A robot's arm is a thin plastic shell, bent square at the elbow, and this part inside it carries the tray; 400 a year. All places are from the middle of the shoulder joint. There an 8 mm steel bracket is held by M8 screws at 8 above and below and by 6 mm dowels at 20 above and below. The shell is screwed on by an M5 at 61 below. The tray's frame rests 201 below, on M5 screws at 140 and 280 ahead, reached through 20 mm holes in the shell, whose flats there must be supported from inside at 210 below. The hollow forearm runs from 258 to 200 below at the elbow and from 242 to 209 at the wrist, and casting resin will be poured round what lies in it. The part goes in from below, through a slot 14 wide and 326 long in the forearm's underside. At worst one arm takes all 10 kg, 260 ahead.

Seen from the side, the load path is an L in one plane, so a flat plate does the whole job. I cut it by laser from 12 mm aluminium, with no bend or weld at the elbow, and round the inner corner to 20.

The upright is 40 deep. With all 10 kg on one arm it bends at 98 × 260/(12 × 40²/6) = 8 MPa, so stiffness matters more than strength. The forearm fills most of the shell's height, 41 near the elbow and about 26 towards the wrist.

Two lugs, 14 x 12, rise through the shell's 20 mm holes without touching them, so the tray's load never reaches the plastic. Wider pads beside them support the shell's flats. The thickness also gives the M8 screws 12 of thread, 1.5 diameters, and leaves 3.5 of wall beside the M5 threads in the lugs' ends. The surface stays bare, so that the resin bonds to it.

The model, in CadQuery:

```python
"""Arm stiffener. Sizes count y from the robot's middle and z from the floor; the middle of the shoulder joint is at y = -20, z = 1076.
The part is drawn about the elbow, 226 below that joint and 20 behind it."""

import cadquery as cq

SIDES = (1, -1)  # above and below the shoulder joint's middle; the robot faces -y
SHOULDER_Z = 1076
ARM_SPACER_AT = (-20, 1015)
ARM_Z = 850
ARM_WALL = 3
HAND_SEAT_Z = 869
TRAY_Z = 884
LUG_Y, LUG_W = (-160, -300), 14  # the hands' lugs
RUNNER_T = 6
FRAME_T = 3
BRACKET_SCREW_Y = -20
BRACKET_SCREW_Z = 8
SHOULDER_DOWEL, SHOULDER_DOWEL_Z = (6, 20), 20  # bracket to stiffener
STIFFENER_T, STIFFENER_Y, STIFFENER_TOP, STIFFENER_EDGE, STIFFENER_END = 12, (-36, 4), 1106, 863, -316
KEEL = [(STIFFENER_Y[1], 829), (-16, 822), (-70, 822), (-140, 827), (-215, 837), (STIFFENER_END, 838)]  # the stiffener's underside, 5 to 7 inside the forearm's outer face


def plate(outline, thickness, *tables):
    """Each table gives the places of tapped or reamed (H7) holes by their size."""
    part = outline.extrude(thickness)
    for size, places in [row for table in tables for row in table.items()]:
        part = part.cut(cq.Workplane("XY").pushPoints(places).circle(size / 2).extrude(thickness))
    return part


FRAME_Z = TRAY_Z - RUNNER_T - FRAME_T
LUG_TOP, LUG_TAP_DEEP, LUG_PAD = FRAME_Z - ARM_Z, 15, HAND_SEAT_Z - ARM_WALL - ARM_Z
STIFFENER_TAPS, STIFFENER_REAMED = ({size: [(BRACKET_SCREW_Y, SHOULDER_Z - ARM_Z + s * z) for s in SIDES]} for size, z in ((8, BRACKET_SCREW_Z), (SHOULDER_DOWEL[0], SHOULDER_DOWEL_Z)))
STIFFENER_TAPS[5] = [(ARM_SPACER_AT[0], ARM_SPACER_AT[1] - ARM_Z)]


def stiffener_outline():
    """Seen from the robot's left, about the elbow."""
    front, back = STIFFENER_Y
    points = [*KEEL, (STIFFENER_END, STIFFENER_EDGE), (front, STIFFENER_EDGE), (front, STIFFENER_TOP), (back, STIFFENER_TOP)]
    return cq.Workplane("XY").polyline([(y, z - ARM_Z) for y, z in points]).close()


lugs = cq.Workplane("XY").pushPoints([(y, 0) for y in LUG_Y])
inner_corner = (STIFFENER_Y[0], STIFFENER_EDGE - ARM_Z, STIFFENER_T / 2)

stiffener = (
    plate(stiffener_outline(), STIFFENER_T, STIFFENER_TAPS, STIFFENER_REAMED)
    .edges("|Z").edges(cq.selectors.NearestToPointSelector(inner_corner)).fillet(20)
    .edges("|Z and >Y").fillet(6)
    .union(lugs.box(LUG_W, LUG_TOP, STIFFENER_T, centered=(True, False, False)))
    .union(lugs.box(2 * (LUG_Y[1] - STIFFENER_END), LUG_PAD, STIFFENER_T, centered=(True, False, False)))  # a pad under each of the shell's flats
)
lug_taps = (
    cq.Workplane("XZ", origin=(0, LUG_TOP, STIFFENER_T / 2))
    .pushPoints([(y, 0) for y in LUG_Y])
    .circle(2.5)  # M5
    .extrude(LUG_TAP_DEEP)
)

result = stiffener.cut(lug_taps)
```
